A potentiometer reads the angle of a robot's joint, and needs a coupling to the joint's hub that has no play and can go on only one way round.

z = 0 is the hub's outer face, a disc 20 mm across. In its middle stands an M4 cap screw head, 7 wide and 4 high. A hole 3 mm across and 2.5 deep lies 5.8 from the axis, on +y.

The potentiometer faces the hub on the same axis. Its 6 mm shaft ends at z = 5, and from there to z = 12 has a flat 1.5 deep, toward +y. Its fixed threaded bush begins at z = 13.5.

It turns slowly, over less than half a turn, with only the potentiometer's friction to overcome. Eight a year, indoors.

With so little torque, play is the only enemy, so both ends are press fits. Acetal gives enough to be pressed on by hand tools and keeps its size in damp air.

The body is 15 mm across, just enough to hold a peg at 5.8 mm from the axis, and 11 long, which leaves 2.5 mm to the potentiometer's fixed bush. Underneath, a 7.5 mm bore 4.5 deep goes over the screw's head.

From there up, a D-shaped hole grips the flatted shaft over 6 mm. It is 0.08 under the shaft's size. The peg is 2 mm long and 0.08 over its hole. Peg and flat are on the same side, so the sensor's zero follows the joint's.

I turn the body, mill the end face down around the peg, and broach the D. The bore below gives the broach its way out.

The part in FreeCAD (millimetres):

```python
"""Sensor coupling."""

import math

import FreeCAD as App
import Part
from FreeCAD import Vector

PLASTIC_GRIP = 0.08
POT_SHAFT_D = 6
POT_FLAT = 1.5
COUPLING_D, COUPLING_L, COUPLING_BORE, COUPLING_STEP, PEG_D, PEG_L, PEG_R = 15, 11, 7.5, 4.5, 3, 2, 5.8


def d_section(d, flat):
    """A round with a flat toward +y."""
    r = d / 2
    y = r - flat
    x = math.sqrt(r**2 - y**2)
    arc = Part.Arc(Vector(-x, y, 0), Vector(0, -r, 0), Vector(x, y, 0))
    line = Part.LineSegment(Vector(x, y, 0), Vector(-x, y, 0))
    return Part.Face(Part.Wire([arc.toShape(), line.toShape()]))


def make_sensor_coupling():
    """Stands on a hub, clear of its screw. Its peg and its flat set the potentiometer's shaft to the joint."""
    body = Part.makeCylinder(COUPLING_D / 2, COUPLING_L)
    peg = Part.makeCylinder((PEG_D + PLASTIC_GRIP) / 2, PEG_L, Vector(0, PEG_R, -PEG_L))
    shaft = d_section(POT_SHAFT_D - PLASTIC_GRIP, POT_FLAT).extrude(Vector(0, 0, COUPLING_L))
    bore = Part.makeCylinder(COUPLING_BORE / 2, COUPLING_STEP)
    return body.fuse(peg).cut(shaft).cut(bore).removeSplitter()


result = make_sensor_coupling()
Part.show(result)
```
